Where two links of a robot arm meet, ten screw heads lie in open holes round the joint. They have to be covered against dust and splashes, and uncovered for service without tools.

- Seat: a cylinder of 148.4 mm diameter. On one side a lip of 150 mm diameter stops the part; on the other, 11.5 mm away, is the next housing, which may turn and should not be rubbed. At the upper arm's tube there is no housing: the seat ends there and tapers down to the tube.
- Screw holes: 9.1 mm across, centred 4.6 mm from the lip.
- At a turning joint a ring seam starts 10 mm from the lip and should be covered too.
- The part can be slipped on before the links are joined.
- Indoors, IP54.
- 150 a year.

A closed elastic ring covers all ten holes at once and needs no fastener, so this is a flat band of EPDM, 2 mm thick. It is cut off an extruded sleeve: the section is plain, and a mould would bring nothing at 150 a year.

The free inside diameter is 144 mm on a 148.4 mm seat. A bore of 147.2 mm, a stretch of 0.8%, would be too little for an extruded sleeve, whose bore varies by about 1%, or 1.5 mm either way: the widest would measure 148.7 mm and hang 0.3 mm loose. The screw holes begin only 0.05 mm from the lip, so a loose band that slid 0.5 mm away from it would bare their edges. From 144 mm the stretch is 2 to 4%, which keeps the band snug, while a finger can still roll it aside to reach the screws.

It is cut 11 mm wide, and the stretch narrows it to about 10.8 mm. Against the lip it covers the screw holes, which end 9.15 mm away, and the start of the seam at 10 mm. It stops about 0.7 mm short of the neighbouring housing, so a turning joint doesn't drag on it. The lip stands 0.8 mm above the seat and keeps the band from creeping off on that side.

The part in FreeCAD (millimetres):

```python
"""Shoulder band."""

import FreeCAD as App
import Part
from FreeCAD import Vector

# the shoulder joint: radius of the lip, and length from the lip's far side to the next housing
R = 75
COUPLING = 13.5
LIP = 2
BAND_T = 2
BAND_SUNK = 0.8
BAND_STRETCH = 2.2  # on the radius; more than an extruded sleeve's bore varies


def washer(inside, outside, t):
    """A plain ring, by its diameters."""
    return Part.makeCylinder(outside / 2, t).cut(Part.makeCylinder(inside / 2, t))


band_width = COUPLING - LIP - 0.5

# Over the free band, which its seat stretches.
band_d = 2 * (R - BAND_SUNK - BAND_STRETCH + BAND_T)

result = washer(band_d - 2 * BAND_T, band_d, band_width)
Part.show(result)
```
